A sheet-metal box on the side of a machine holds an air regulator, a solenoid valve and their hoses. It is open on its left side and at the rear, and one removable piece has to close both.

Measure from the box's outer front lower left corner. The box is 68 wide, 104 deep and 193 high, in 1.5 mm sheet. Its right wall is bolted to the machine. Its top and bottom each have two 3.4 holes for M3 screws, 9.5 from the left and 53 and 88 from the front. Nuts of the hose fittings lie inside top and bottom, up to 41 from the front along the left side.

The lid carries no load beyond handling. It keeps out dust and glue, must look like the box, and must come off to the left with one hand tool and no loose nuts. Yearly need: 300.

Closing two adjoining sides with one piece means an L: a left wall with a leg folded across the rear. It is laser-cut and folded from 1.5 mm DC01, and powder coated to match the box.

The lid has to slip between the box's top and bottom, so it is 189 high over its tabs, against 193 outside. Its rear leg reaches 66.2 and ends 0.3 short of the box's right wall. The left wall starts 0.3 behind the box's front sheet.

The box is 190 high inside. A lid of 190 would have no play, and about 0.08 of powder coat on each of the four faces would make it 0.3 too tight; at 189 it keeps 0.7 in all. The rear leg and the left wall in front of the tabs are 189 high too. If they stopped where the tabs' folds begin, they would be 183 high, and leave slits 3.5 wide at top and bottom for dust and glue. The wall's full height ends 1.5 before the tabs, to free their folds, and its front corners are rounded 2, to clear the box's own folds. Beside each tab a notch 3 high stays open, 1.5 wide in front and 3 wide behind.

Two tabs, 55 long and reaching 15 inward, fold in under the box's top and over its bottom. They start 43 from the front, behind the fittings' nuts, and end 3 before the rear bend, so the folds never meet in a corner. Each tab has two 4.2 holes for clinched M3 nuts, drilled to size. The screws come from outside, through the box into the tabs; with four screws out, the lid pulls away to the left.

The model, in build123d:

```python
"""Air box lid. The box's outer front lower left corner lies at (-399, 417, 271); x runs to the right, y to the rear and z up."""

from functools import cache
from build123d import *

CLINCH = {3: (4.2, 6.3, 1.5), 4: (5.4, 7.9, 2)}
UP = (0, 0, 1)
DOWN = (0, 0, -1)
RIGHT = (1, 0, 0)
BACK = (0, 1, 0)
SHEET = 1.5  # thickness of lid and box; bent at an inside radius of one thickness
BASE_W = 608
HALF = BASE_W / 2
COLUMN_T = 27
COLUMN_OUT = HALF + COLUMN_T
BOX_W, BOX_Y, BOX_Z = 68, (417, 521), (271, 464)
BOX_LEFT = -COLUMN_OUT - BOX_W
LID_TAB, LID_TAB_Y, LID_SCREWS = 15, (460, 515), [(BOX_LEFT + 9.5, y) for y in (470, 505)]
LID_PLAY, LID_CORNER = 0.5, 2  # free above and below the lid, before coating; its front corners clear the box's folds
UNDER = (Align.CENTER, Align.CENTER, Align.MAX)


def facing(way, points):
    """Places whose z points along way."""
    return [Plane(point, z_dir=way).location for point in points]


def level(points, z):
    return [(x, y, z) for x, y in points]


def drilled(d, depth):
    Cylinder(d / 2, depth, align=UNDER, mode=Mode.SUBTRACT)


def block(xs, ys, zs, mode=Mode.ADD):
    """A box between two values on each axis."""
    with Locations(tuple(sum(pair) / 2 for pair in (xs, ys, zs))):
        Box(*(abs(b - a) for a, b in (xs, ys, zs)), mode=mode)


def outline(points):
    """A face through corners (x, y) or (x, y, radius)."""
    if sum(a[0] * b[1] - b[0] * a[1] for a, b in zip(points, [*points[1:], points[0]])) < 0:
        points = points[::-1]
    with BuildSketch() as sketch:
        Polygon(*[p[:2] for p in points], align=None)
        for x, y, radius in (p for p in points if len(p) > 2):
            fillet(sketch.vertices().sort_by_distance((x, y, 0))[0], radius)
    return sketch.sketch


def prism(sketch, plane, start, end, mode=Mode.ADD):
    """Extrudes a sketch on a plane, between two distances along the plane's normal."""
    extrude(plane.offset(start) * sketch, amount=end - start, dir=plane.z_dir, mode=mode)


def flange(start, out, up, width, height, t=SHEET):
    """A square bend and its leg. start lies on the outer face where the bend begins; the width runs along out x up."""
    leg = outline([(0, 0), (2 * t + 1, 0), (2 * t + 1, height), (0, height)]) & outline([(-t, 0), (2 * t, 0, 2 * t), (2 * t, height), (t, height), (t, t, t), (-t, t)])
    prism(leg, Plane(start, x_dir=out, z_dir=Vector(out).cross(Vector(up))), 0, width)


@cache
def make_air_box_lid():
    (front, rear), low, top = BOX_Y, BOX_Z[0] + SHEET + LID_PLAY, BOX_Z[1] - SHEET - LID_PLAY
    tab = LID_TAB_Y[1] - LID_TAB_Y[0]
    edge, relief = front + SHEET + 0.3, LID_TAB_Y[0] - SHEET  # between them the left wall has its full height
    with BuildPart() as part:
        block((BOX_LEFT, BOX_LEFT + SHEET), (edge, rear - 2 * SHEET), (low + 2 * SHEET, top - 2 * SHEET))
        prism(outline([(edge, low, LID_CORNER), (relief, low), (relief, top), (edge, top, LID_CORNER)]), Plane.YZ, BOX_LEFT, BOX_LEFT + SHEET)
        flange((BOX_LEFT, LID_TAB_Y[0], top - 2 * SHEET), UP, RIGHT, tab, LID_TAB)
        flange((BOX_LEFT, LID_TAB_Y[1], low + 2 * SHEET), DOWN, RIGHT, tab, LID_TAB)
        flange((BOX_LEFT, rear - 2 * SHEET, top), BACK, RIGHT, top - low, BOX_W - SHEET - 0.3)
        for way, z in ((UP, top), (DOWN, low)):
            with Locations(*facing(way, level(LID_SCREWS, z))):
                drilled(CLINCH[3][0], SHEET)
    return part.part


result = make_air_box_lid()
```
